On each side of a serving robot, a rocking arm joins a drive wheel to the castor behind it; 2,000 arms are needed a year. All positions are from its pivot, a 10 mm pin in two flanged bushes, 12 mm outside with 1 mm flanges, between bracket cheeks 34.25 mm apart. The wheel's fixed axle, 16 mm with flats 12 mm apart, lies level 166 mm ahead and 4.7 mm lower; it must come out downward, and is held by a cap on two M6 screws 17 mm before and behind it. The castor's plate lies 10.3 mm above the pivot, on M8 screws 36 mm ahead and 14 mm behind. A fixed upright 10 mm post passes through 104 mm ahead, with a 25 mm coil spring standing on the arm round it. The arm swings 4° each way. The tyre pushes up with 134 N, 58 mm outboard, and the motor twists the axle with up to 10 N m.

The cheeks leave 32.25 mm between the bush flanges. Flat 6061 bar of 31.75 × 20.64 mm fits there with 0.25 mm play a side, so its outside can stay as drawn and only openings are milled. Its top face, half the height above the pivot, is exactly where the castor's plate lies.

The axle goes up into a notch 16.1 mm wide, open below. The notch is 11.6 mm deep and the flats are 12 mm apart, so the axle stands 0.4 mm proud and the cap clamps it; the flats then take the motor's torque. 9 mm of metal remain above.

At the pivot the tyre's load bends the arm with 134 × 0.166 = 22 N m, and the motor's peak torque can add about 10. On the section left round the 12 mm bore that makes about 18 MPa, so the bar has ample reserve for knocks.

A 14 mm hole clears the 10 mm post over the whole swing and still leaves the spring a seat. Every hole lies on the centre line, so one arm serves both sides.

The model, in build123d:

```python
"""Swing arm."""

from build123d import *

LEAD = 0.5
CASTOR_H = 100  # total height, floor to plate top
WHEEL_D = 170
AXLE_D = 16
AXLE_FLATS = 12
ARM_W = 31.75
ARM_H = 20.637
PIVOT_Y = 166
PIVOT_Z = CASTOR_H - ARM_H / 2
BUSH_D = 12
SPRING_Y = 62
ROD_D = 10
CAP_SCREW_Y = 17
ARM_NOSE, ARM_END, TAIL_SCREWS = PIVOT_Y + 27, 23, [(0, -36), (0, 14)]  # about the pivot
ARM_HOLE_D, ARM_HOLE_Y = ROD_D + 4, SPRING_Y - PIVOT_Y  # room for the spring post over the whole swing
AXLE_SEAT, AXLE_NOTCH = WHEEL_D / 2 + AXLE_FLATS / 2 - PIVOT_Z, AXLE_D + 0.1
SIDES = (-1, 1)
UP = (0, 0, 1)
ON_FLOOR = (Align.CENTER, Align.CENTER, Align.MIN)
HANGING = (Align.CENTER, Align.CENTER, Align.MAX)
CUT = Mode.SUBTRACT


def pins(spots, start, end, mode=Mode.ADD, plane=Plane.XY):
    """A boss, or with CUT a hole, at each spot, from (diameter, height) to a greater height."""
    (d0, z0), (d1, z1) = start, end
    with Locations(*[plane.location * Pos(x, y, z0) for x, y in spots]):
        if d0 == d1:
            Cylinder(d0 / 2, z1 - z0, align=ON_FLOOR, mode=mode)
        else:
            Cone(d0 / 2, d1 / 2, z1 - z0, align=ON_FLOOR, mode=mode)


def holes(spots, d, z0=-10, z1=10, plane=Plane.XY):
    pins(spots, (d, z0), (d, z1), CUT, plane)


def lead_in(d, face):
    pins([(0, 0)], (d, -LEAD), (d + 2 * LEAD, 0), CUT, face)


def facing(point, way):
    """A place whose z points that way; on an upright face its y points up."""
    way = Vector(way).normalized()
    across = Vector(UP).cross(way)
    return Plane(point, across if across.length > 1e-6 else (1, 0, 0), way).location


SIDEWAYS = [facing((0, 0, 0), (s, 0, 0)) for s in SIDES]

axle = -PIVOT_Y
with BuildPart() as arm:
    with Locations((0, (ARM_END - ARM_NOSE) / 2)):
        Box(ARM_W, ARM_NOSE + ARM_END, ARM_H)
    with Locations((0, axle, AXLE_SEAT)):  # notch for the axle's flats
        Box(ARM_W, AXLE_NOTCH, ARM_H, align=HANGING, mode=CUT)
    holes([(0, 0)], BUSH_D, -ARM_W, ARM_W, Plane.YZ)  # H7
    for side in SIDEWAYS:
        lead_in(BUSH_D, Plane(side).offset(ARM_W / 2))
    holes([(0, axle + s * CAP_SCREW_Y) for s in SIDES], 6, -ARM_H, ARM_H)  # M6
    holes(TAIL_SCREWS, 8, -ARM_H, ARM_H)  # M8
    holes([(0, ARM_HOLE_Y)], ARM_HOLE_D, -ARM_H, ARM_H)

result = arm.part
```
